A battery carriage travels 80 mm inside an underwater vehicle, and its three power leads leave over the rear plate. They must be held there so that only the free length behind bends. x is to the side and y up from the hull axis; z = 0 is the plate's rear face.
- Leads: 5 mm, in a level row at x = 40, 45.2 and 50.4, y = 38.5. They have plugs on, so they can't be threaded through a closed hole.
- Plate: aluminium, 6 thick, with a 10.4 high notch round the row, centred at y = 38.8 and open to the rim. Its round inner end lies at x = 34.8; from x = 47.6 outward it is open upward too. M3 threads at (31, 29.5) and (40, 29.5).
- A 2.5 mm cable tie holds the leads.
- At the end of travel another part comes to z = 10. On it stand a rubber buffer, 15 across at (27, 18), which reaches z = 0, and an M5 locknut at (51, 27), whose rod reaches z = 1.5.
- The whole must pass a 138 mm bore.
- Ten a year.

The leads need two things: a soft edge where they pass the plate and a firm hold behind it. One print in PA12 gives both, and its thin hooked section would be awkward to mill.

A trough with 2.2 mm walls lines the notch through the plate's full 6 mm, so no lead rubs on aluminium. Its slit is 4.6 wide against leads of 5 mm: each is pressed in from outside, plug and all, and does not fall out. The front mouth is flared by 1 mm.

Behind the plate a tongue runs under the row, as wide as the three leads together. The tie draws them down on it, and a 1 mm bead under the tip keeps the tie from sliding off. The tongue stops at z = 8, which leaves 2 mm at the end of travel.

A 2.5 mm flange takes the two screws. It clears the buffer by 0.7 mm, and the tie passes 1.2 mm above the locknut. Everything is trimmed to 68.3 radius, so it clears the 69 mm of the bore.

The part in build123d (millimetres):

```python
"""Lead anchor. z = 0 lies on the rear carriage plate."""

from build123d import *

CLEAR = {3: 3.4, 4: 4.5, 5: 5.5, 6: 6.6, 10: 10.5, 16: 16.5}
BLOCKS = 3
CARRIAGE_PLATE = 6
PACK_LEAD_D, PACK_LEAD_U, PACK_LEAD_V, PACK_LEAD_PITCH = 5, 40, 38.5, 5.2  # three in a level row
TROUGH_WALL, TROUGH_PLAY, TROUGH_SLIT, TROUGH_R, TROUGH_FLARE = 2.2, 0.3, 4.6, 68.3, 1  # the leads are pressed in through the slit
ANCHOR, ANCHOR_FLANGE, ANCHOR_SCREWS = 8, 2.5, ((31, 29.5), (40, 29.5))
TIE_STRAP = 1
TIE_BEAD = 1
LEAD_ROW = [PACK_LEAD_U + k * PACK_LEAD_PITCH for k in range(BLOCKS)]
HANG = (Align.CENTER, Align.CENTER, Align.MAX)


def on_face(z, points, down=False):
    """Places on the face at height z, whose z axis points out of it."""
    return [Pos(x, y, z) * Rot(180 * down, 0, 0) for x, y in points]


def drill(places, d, depth):
    with Locations(*places):
        Cylinder(d / 2, depth, align=HANG, mode=Mode.SUBTRACT)


TROUGH_V, TROUGH_BORE = PACK_LEAD_V + TROUGH_PLAY, PACK_LEAD_D + 2 * TROUGH_PLAY
TROUGH_HEIGHT = TROUGH_BORE + 2 * TROUGH_WALL
ROW_WIDTH, ROW_FLOOR = LEAD_ROW[-1] - LEAD_ROW[0] + PACK_LEAD_D, PACK_LEAD_V - PACK_LEAD_D / 2


def trough(length):
    """It lines the notch and holds the three leads in their row; its mouth at z = 0 is flared."""
    middle = (LEAD_ROW[1], TROUGH_V)
    with BuildSketch() as way:
        with Locations(middle):
            SlotOverall(ROW_WIDTH + 2 * TROUGH_PLAY, TROUGH_BORE)
    with BuildPart() as part:
        with BuildSketch():
            with Locations(middle):
                SlotOverall(ROW_WIDTH + 2 * (TROUGH_PLAY + TROUGH_WALL), TROUGH_HEIGHT)
        extrude(amount=length)
        extrude(way.sketch, amount=length, mode=Mode.SUBTRACT)
        chamfer(part.faces().sort_by(Axis.Z)[0].inner_wires()[0].edges(), TROUGH_FLARE)
        with Locations((LEAD_ROW[-1], TROUGH_V)):
            Box(TROUGH_SLIT, TROUGH_HEIGHT, length, align=(Align.CENTER, Align.MIN, Align.MIN), mode=Mode.SUBTRACT)
        with Locations((LEAD_ROW[-1], TROUGH_V + TROUGH_BORE / 2)):
            Box(TROUGH_HEIGHT, TROUGH_HEIGHT, length, align=Align.MIN, mode=Mode.SUBTRACT)
    return part.part


def tie_tongue(length):
    """The leads are tied down on it; the bead under its tip, at +z, keeps the tie on."""
    with BuildPart() as tongue:
        with BuildSketch():
            with Locations((0, ROW_FLOOR)):
                RectangleRounded(ROW_WIDTH, TROUGH_WALL, TIE_STRAP, align=(Align.CENTER, Align.MAX))
        extrude(amount=length)
        with Locations((0, ROW_FLOOR - TROUGH_WALL, length)):
            Box(ROW_WIDTH - 2 * TIE_STRAP, TIE_BEAD, TIE_BEAD, align=(Align.CENTER, Align.MAX, Align.MAX))
    return tongue.part


(inner, v), (outer, _) = ANCHOR_SCREWS
lining, tongue = Pos(0, 0, -CARRIAGE_PLATE) * trough(CARRIAGE_PLATE), Pos(LEAD_ROW[1], 0) * tie_tongue(ANCHOR)
with BuildPart() as anchor:
    with BuildSketch():
        with Locations(((inner + outer) / 2, ROW_FLOOR)):
            RectangleRounded(outer - inner + 8, ROW_FLOOR - v + 3.5, 2, align=(Align.CENTER, Align.MAX))
    extrude(amount=ANCHOR_FLANGE)
    add([lining, tongue])
    drill(on_face(ANCHOR_FLANGE, ANCHOR_SCREWS), CLEAR[3], ANCHOR_FLANGE)
    Cylinder(TROUGH_R, 4 * ANCHOR, mode=Mode.INTERSECT)

result = anchor.part
```
